Laser tubes and their scan heads lie on a tray of 6 mm aluminium sheet, 2,000 mm long, and must stay in line while a tractor shakes it. One rib under each tube stiffens a strip 300 mm wide, which carries about 12 kg with the power supplies, doubled by jolts. From the tray's rear edge, rubber mounts hold it at 380, 1,110 and 1,780 mm, and the head's beam drops through at 180 mm. Cross ribs, 6 mm thick and 50 mm deep, pass at 350, 1,080 and 1,750 mm, with slots in their lower halves 55 mm beside the beam's axis. The beam fans out to 48 mm from its axis at 50 mm under the sheet. Bearers cross 60 mm under it. 360 ribs a year.

Between mounts up to 730 mm apart, a bare 6 mm sheet would sag and twist under each jolt. A rib on edge, 6 × 50 mm, raises the strip's second moment of area from 5,400 to about 270,000 mm⁴, fifty times as much.

The depth of 50 mm leaves 10 mm over the bearers for the mounts to give. The rib's face is 52 mm from the beam's axis, just outside the fan.

It runs from 100 to 1,930 mm, past the head at one end and the last mount at the other. Three slots, 6.3 mm wide and 25.3 mm deep from the top edge, fit round the cross ribs, so both reach the sheet and can be welded to it. The lower corners are cut off by 10 × 20 mm.

I use 5052, an ordinary sheet alloy for welding, cut flat by laser.

CAD program (FreeCAD, mm):

```python
"""Tray rib. X runs forward from a point 980 mm ahead of the tray's rear edge; z = 0 is the underside of the sheet."""

import FreeCAD as App
import Part
from FreeCAD import Vector

TRAY_T = 6
TRAY_RIB_H = 50
TRAY_RIB_X = (-880, 950)
CROSS_RIB_X = (-630, 100, 770)
RIB_SLOT = 6.3
RIB_SNIPE = 20


def extent(span):
    return span[1] - span[0]


span = TRAY_RIB_X
crossings = CROSS_RIB_X
slot = (TRAY_T - RIB_SLOT - TRAY_RIB_H / 2, 0)

a, b = span
y = -TRAY_T / 2
outline = Part.makePolygon([
    Vector(a, y, 0),
    Vector(a, y, RIB_SNIPE - TRAY_RIB_H),
    Vector(a + RIB_SNIPE / 2, y, -TRAY_RIB_H),
    Vector(b - RIB_SNIPE / 2, y, -TRAY_RIB_H),
    Vector(b, y, RIB_SNIPE - TRAY_RIB_H),
    Vector(b, y, 0),
    Vector(a, y, 0),
])
rib = Part.Face(outline).extrude(Vector(0, TRAY_T, 0))
for x in crossings:
    rib = rib.cut(Part.makeBox(RIB_SLOT, TRAY_T, extent(slot), Vector(x - RIB_SLOT / 2, y, slot[0])))

result = rib
Part.show(result)
```
